A pinion in an air drive must not rise by more than 0.3 mm, and this collar limits it. Heights are from the housing's base. A steel cam on the pinion has its top face at 44.5 mm; the housing's wall faces it at 50.5 mm, inside a recess 20 mm across. The shaft between them is 11.95 mm. A bush, 14.9 mm outside, also stands on the collar's upper face. Air pushes the pinion down, away from the wall, so the collar takes only pushes from below, such as when the drive is set onto a valve. It may turn with the cam or stay still, in grease. One goes into each of 5,000 drives a year.

Rubbing between steel and anodised aluminium under light load suits acetal. The height matters most, because it sets the end play directly: 50.5 - 44.5 - 0.3 = 5.7 mm. Turning from rod holds that height more closely than a moulding that shrinks, and 5,000 rings need no mould.

The outside is 19.5 mm, which nearly fills the recess and gives the widest bearing face while still dropping in freely. The bore is 12.5 mm, about 0.3 mm clear of the shaft all round, so the collar never acts as a journal bearing; that is the bush's work. The bush has a full ring of face to stand on. Lead-ins of 0.5 mm break both outer edges and the lower end of the bore, where the shaft comes through.

The model, in CadQuery:

```python
"""Thrust collar. Its lower face, at z = 0, lies on the cam, 44.5 mm above the housing's base."""

import cadquery as cq

LEAD_IN = 0.5
SPOT_Z = 50.5
GEAR_TO = 39
CAM_T = 5.5
THRUST_D = 19.5
END_PLAY = 0.3
THRUST_BORE, THRUST_COLLAR_H = 12.5, SPOT_Z - END_PLAY - GEAR_TO - CAM_T


def half_section(points, plane="XZ"):
    """A polygon to revolve: (r, z) about Z, or (x, r) about X on the XY plane."""
    return cq.Workplane(plane).polyline(points).close()


bore = THRUST_BORE
outside = THRUST_D
height = THRUST_COLLAR_H
edge = LEAD_IN

inner, r = bore / 2, outside / 2
ring = half_section(
    [(inner + edge, 0), (r - edge, 0), (r, edge), (r, height - edge), (r - edge, height), (inner, height), (inner, edge)]
).revolve(360, (0, 0, 0), (0, 1, 0))

result = ring
```
